Double-acting piston in a 25 mm bore, 6.5 mm of stroke, up to 393 N. Heights are from its underside.
- At the bottom of the stroke the bore widens below 2.4 mm; the seal must stay above that.
- It carries a 20 x 2.5 mm O-ring, an acetal guide ring 25 x 22 x 4 mm, and above them a ring magnet 24 x 14 x 4 mm, whose field must not be shunted.
- A retainer with a 14.0 mm recess is pressed over the top; its recess floor rests at 16.6 mm and its rim at 15.1 mm, nipping the magnet by 0.1 mm.
- The rod's 6.96 mm spigot comes in from above to 9.8 mm, sealed by a 7 x 1.5 mm O-ring.
- An M4 x 12 cap screw from below, with its head seat at 4.3 mm, pulls the rod down.
- The underside lands on a rubber ring, 17 mm outside and 11 mm inside.
- Make 1,000 a year.

Brass C360 leaves the magnet's field alone and turns quickly, and the whole part is turned. The outside, seal groove and spigot socket are cut in one chucking, so the seal runs true to the rod.

The body is 24.6 mm across, 0.2 mm off the bore all round, so only the O-ring and the guide ring touch. The groove starts at 2.5 mm, just above where the bore widens. Its 20.5 mm floor squeezes the 2.5 mm cord into 2.25 mm: 10%, which seals with little drag.

The guide ring has a 22 mm seat, 4.2 mm high. The magnet stands on the step above it, round a 14.04 mm hub that is a light press in the retainer.

The screw head sinks into an 8 mm room, 0.3 mm below the landing face. Above it is a 5 mm web. The socket stops at 9.3 mm, 0.5 mm below the spigot, so the screw clamps the stack on the hub's top. The small O-ring lies in a 9.3 mm room at the socket's mouth.

CAD program (build123d, mm):

```python
"""Piston."""

from build123d import *

EDGE = 0.3  # broken edges
LEAD = 0.5  # lead-in of seats and spigots
BORE_D = 25
PISTON_PLAY, PISTON_H = 0.4, 7  # only the guide ring and the O-ring touch the bore
PISTON_GROOVE_Z, PISTON_GROOVE_W, PISTON_GROOVE_D = 2.5, 3.3, 20.5  # 10% squeeze
GUIDE_SEAT_D = 22
GUIDE_ROOM = 4.2
HEAD_ROOM_D, HEAD_ROOM_H, SCREW_HOLE_D = 8, 4.3, 4.5  # for the piston screw
SOCKET_DEPTH, RING_ROOM_D, RING_ROOM_H = 7.3, 9.3, 2  # for the rod's spigot and its O-ring
MAGNET_BORE = 14
MAGNET_H = 4
MAGNET_NIP = 0.1
PILOT_H, PILOT_PRESS = 1.5, 0.04  # the retainer is pressed over the hub's end, so that the piston is handled as one
SPIGOT_D = 7
MAGNET_SEAT = PISTON_H + GUIDE_ROOM
HUB_TOP = MAGNET_SEAT + MAGNET_H - MAGNET_NIP + PILOT_H


def mouth(at, outward):
    """The place of a hole that goes in against the outward direction."""
    return Plane(origin=at, z_dir=outward).location


PISTON_R, GUIDE_SEAT_R, HUB_R = (BORE_D - PISTON_PLAY) / 2, GUIDE_SEAT_D / 2, (MAGNET_BORE + PILOT_PRESS) / 2
PISTON_SECTION = [
    (PISTON_R - LEAD, 0), (PISTON_R, LEAD), (PISTON_R, PISTON_H - EDGE), (PISTON_R - EDGE, PISTON_H),
    (GUIDE_SEAT_R, PISTON_H), (GUIDE_SEAT_R, MAGNET_SEAT - EDGE), (GUIDE_SEAT_R - EDGE, MAGNET_SEAT),
    (HUB_R, MAGNET_SEAT), (HUB_R, HUB_TOP - EDGE), (HUB_R - EDGE, HUB_TOP)]

with BuildPart() as piston:
    with BuildSketch(Plane.XZ):
        Polygon((0, 0), *PISTON_SECTION, (0, HUB_TOP), align=None)
        with Locations((PISTON_GROOVE_D / 2, PISTON_GROOVE_Z)):
            Rectangle(BORE_D, PISTON_GROOVE_W, align=(Align.MIN, Align.MIN), mode=Mode.SUBTRACT)
    revolve(axis=Axis.Z)
    with Locations(mouth((0, 0, 0), (0, 0, -1))):
        CounterBoreHole(SCREW_HOLE_D / 2, HEAD_ROOM_D / 2, HEAD_ROOM_H, HUB_TOP)
    with Locations((0, 0, HUB_TOP)):
        Hole(SPIGOT_D / 2, SOCKET_DEPTH)
        CounterSinkHole(RING_ROOM_D / 2, RING_ROOM_D / 2 + EDGE, RING_ROOM_H, 90)

result = piston.part
```
